Two cables, 4 and 5 mm thick, pass through the hollow input shaft of a robot's wrist reducer, which spins at over 3,000 rpm. This part turns slowly with the wrist and keeps them off the shaft. It is held in the wrist body, in a 38 mm bore 9 mm long. Measured from the bore's outer face, the shaft begins at 8 mm; shaft and pulley have a 29 mm bore and end at 79.5 mm, with screw heads up to 82.5 mm. Beyond these a cable reel with an 8 mm long collar is clamped on the free end. 400 a year.

A cable that touched the shaft would be worn through, so a closed tube has to stand between them over the shaft's whole length. At 26 mm outside it leaves 1.5 mm to the spinning bore. Inside, 22 mm gives the two cables ample room, and the 2 mm wall bears the reel's clamp.

It is held at one end only. A collar of 38.1 mm, 7 mm long, is shrunk into the 38 mm bore, which needs no screws where there is no room for them. The collar stops 1 mm short of the shaft's end.

The sleeve is 92 mm long. The reel's collar takes the last 8 mm and so begins 1.5 mm beyond the screw heads. It is a plain turned piece in 6061-T6: light, stiff enough to stay centred, and cut from bar with half-millimetre chamfers.

The model, in CadQuery:

```python
"""Wrist sleeve. Keeps the two cables off the reducer's spinning input shaft. The bore's outer face, away from the reducer, lies at z = 83; z runs toward the reel."""

import cadquery as cq

LEAD_IN = 0.5

POD_FACE_FLOOR = 81 + 2
POD_SLEEVE_SEAT_D = 38
D, BORE, COLLAR, END, TIGHT = 26, 22, 7, 175, 0.1

sleeve = (
    cq.Workplane("XY", origin=(0, 0, POD_FACE_FLOOR))
    .circle((POD_SLEEVE_SEAT_D + TIGHT) / 2)
    .extrude(COLLAR)
    .faces(">Z")
    .edges()
    .chamfer(LEAD_IN)
    .faces(">Z")
    .workplane()
    .circle(D / 2)
    .extrude(END - POD_FACE_FLOOR - COLLAR)
    .faces(">Z")
    .workplane()
    .hole(BORE)
    .faces("<Z or >Z")
    .edges()
    .chamfer(LEAD_IN)
)

result = sleeve
```
